The drone's motors have an outer bell that turns the propeller directly; torque doesn't pass through the shaft. The shaft only centres bell and propeller and holds them down.

Heights are from the underside of the lower bearing, in mm. Two 696 bearings (bore 6, width 5) sit at 0 to 5 and 16.5 to 21.5. Under the lower one come a 0.5 shim and a DIN 6799 ring, size 5; there are 7 free below the datum. The bell has an 8 mm bore from 24 to 29.4, then a recess 12 across up to the propeller's seat at 31. The propeller has a 6 mm bore; the washer on top of it ends at 37.5.

Thrust pulls the bell up with 49 N at 5,000 rpm. Tilting the aircraft bends the shaft at the upper bearing with up to 1.6 N m. The motor is open to damp air. Quantity: 1,200 a year.

Bending governs: 1.6 N m on a 6 mm shaft is 1,600 / 21.2 = 75 MPa. Stainless 303 carries that, resists damp air and turns easily. The shaft is turned, its journal ground, and then passivated.

The journal is 6.004 mm, so the bearings' inner rings are a light press. Above the upper bearing it steps up to 8.03 mm, which stops that inner ring and presses into the bell over 5.4 mm.

The corner between journal and step lies just where the bending is greatest and reverses at every turn. Left sharp, it would raise the plain 75 MPa at least threefold, to 225 MPa or more, and 303 endures only about 240 MPa. So the corner has a radius of 0.15 mm, which clears the bearing's own 0.2 mm corner. The stress there is about 2.3 x 75 = 173 MPa.

I don't trust the press alone with the thrust. An 11 mm collar, 1.5 mm thick, lies in the bell's recess, so the bell pulls up against it. At the other end, a 5 mm groove, 0.75 mm wide, takes the ring that holds the shaft under the lower bearing. The collar ends 0.1 mm below the propeller's seat and cannot lift the hub.

The tip is 5.95 mm to centre the propeller and ends level with its washer. The whole shaft is 40.5 mm long.

The model, in FreeCAD:

```python
"""Motor shaft, tip up; z = 0 is 7 mm below the underside of the lower bearing."""

import FreeCAD as App
import Part
from FreeCAD import Vector

TOWER_TOP = 28.5
BEARING_BORE = 6
SHAFT_SEAT_D, SHAFT_COLLAR_D, SHAFT_COLLAR_Z, SHAFT_ENDS, PILOT_D = 8, 11, 36.4, (4, 44.5), 6
CLIP_GROOVE_D = 5
CLIP_GROOVE_Z = 5.8
CLIP_GROOVE_WIDTH = 0.75


def half_section(*points):
    """A section of (radius, z) points, to be revolved about z."""
    corners = [Vector(r, 0, z) for r, z in points]
    return Part.Face(Part.makePolygon(corners + corners[:1]))


SHAFT_PRESS, PILOT_PLAY, SHAFT_COLLAR_T = 0.03, 0.05, 1.5
JOURNAL_D = BEARING_BORE + 0.004  # ground to k5
STEP_CORNER_R = 0.15  # clears the bearing's own 0.2 corner


def ring(outside, bore, height):
    return Part.makeCylinder(outside / 2, height).cut(Part.makeCylinder(bore / 2, height))


journal, seat, collar, pilot = JOURNAL_D / 2, (SHAFT_SEAT_D + SHAFT_PRESS) / 2, SHAFT_COLLAR_D / 2, (PILOT_D - PILOT_PLAY) / 2
foot, tip = SHAFT_ENDS
shaft = half_section(
    (0, foot), (journal - 0.4, foot), (journal, foot + 0.4), (journal, TOWER_TOP), (seat - 0.3, TOWER_TOP), (seat, TOWER_TOP + 0.6), (seat, SHAFT_COLLAR_Z),
    (collar, SHAFT_COLLAR_Z), (collar, SHAFT_COLLAR_Z + SHAFT_COLLAR_T), (pilot, SHAFT_COLLAR_Z + SHAFT_COLLAR_T), (pilot, tip - 0.5), (pilot - 0.5, tip), (0, tip)
).revolve(Vector(0, 0, 0), Vector(0, 0, 1), 360)
# the corner between journal and step, where the bending is greatest
shaft = shaft.makeFillet(STEP_CORNER_R, [
    e for e in shaft.Edges
    if isinstance(e.Curve, Part.Circle) and abs(e.Curve.Radius - journal) < 0.01 and abs(e.CenterOfMass.z - TOWER_TOP) < 0.01])
shaft = shaft.cut(ring(BEARING_BORE + 1, CLIP_GROOVE_D, CLIP_GROOVE_WIDTH).translated(Vector(0, 0, CLIP_GROOVE_Z)))  # for DIN 6799

result = shaft
Part.show(result)
```
